Each of our two monochromators needs a light-tight front that carries the slit motor and whatever joins its two light ports. One design must serve both.

Measure from the motor's axis. The housing's flat flange is 100 mm wide and reaches 66 mm up and 68 mm down to the bench, which only the housing may touch. It has a round recess 94 mm across and can be threaded outside that. A black ring, 46 mm inside and 93 outside, is glued to this part's inner face.

The motor has a 22 mm pilot, 2 mm high, and four M3 threads 26 mm apart in a square, 4 mm deep. The ports lie 38 mm above and below. One box has an M22 x 1 light tube at the upper port. The other has it at the lower, with a 0.3 kg detector above. The detector's face is 38 mm high and 87 mm long, and takes threads only 15 mm above or below the port's centre.

That makes 600 a year.

A flat plate does all of this. I laser cut it from 5 mm 6061, drill and tap it in a jig, and anodise it black against stray light. It measures 132 x 100 mm, so its lower edge stays 2 mm off the bench. Four M4 screws, 122 x 80 mm apart, hold it outside the recess.

The motor's pilot sits in a 22.1 mm hole, which centres the shaft between the ports. Through 5 mm of plate, an M3 x 8 screw enters the motor by 3 mm of its 4.

Both ports are threaded M22 x 1, so the same plate takes a tube above in one box and below in the other. The detector hangs on two M3 screws 53 mm above the axis. Below its window, their heads would be buried under the glued ring. Above it they lie where plate meets flange, so they are countersunk.

The model, in OpenSCAD:

```openscad
// Slit plate, lying on its outer face, with the motor's axis at the origin.
// In use x points up and z into the housing.

$fn = 96;
eps = 0.01;

// slits above and below a monochromator's axis; that axis above its foot
SLIT_R = 38;
MONO_HALF = 68;
BOX_FLANGE = 50;
PLATE_T = 5;
CORNER_R = 4;

SLIT_D = 22;
BORE_D = 22.1;
MOTOR_SCREW_D = 3.4;
PLATE_SCREW_D = 4.5;
CAN_SCREW_D = 3.4;

BOTH = [-1, 1];

module grid(dx, dy) {
    for (i = BOTH, j = BOTH)
        translate([i * dx / 2, j * dy / 2, 0])
            children();
}

module rounded_rectangle(x, y, r) {
    offset(r = r)
        square([x - 2 * r, y - 2 * r], center = true);
}

module drill(d) {
    translate([0, 0, -eps])
        cylinder(h = PLATE_T + 2 * eps, d = d);
}

// A through hole, countersunk from the top to twice its diameter
module sink(d) {
    drill(d);
    translate([0, 0, PLATE_T - d])
        cylinder(h = d + eps, r1 = 0, r2 = d + eps);
}

module plate() {
    difference() {
        linear_extrude(PLATE_T)
            rounded_rectangle(2 * MONO_HALF - 4, 2 * BOX_FLANGE, CORNER_R);

        for (s = BOTH)
            translate([s * SLIT_R, 0, 0])
                drill(SLIT_D);

        drill(BORE_D);

        // NEMA 14 flange
        grid(26, 26)
            drill(MOTOR_SCREW_D);

        grid(122, 80)
            drill(PLATE_SCREW_D);

        for (s = BOTH)
            translate([SLIT_R + 15, s * 20, 0])
                sink(CAN_SCREW_D);
    }
}

plate();
```
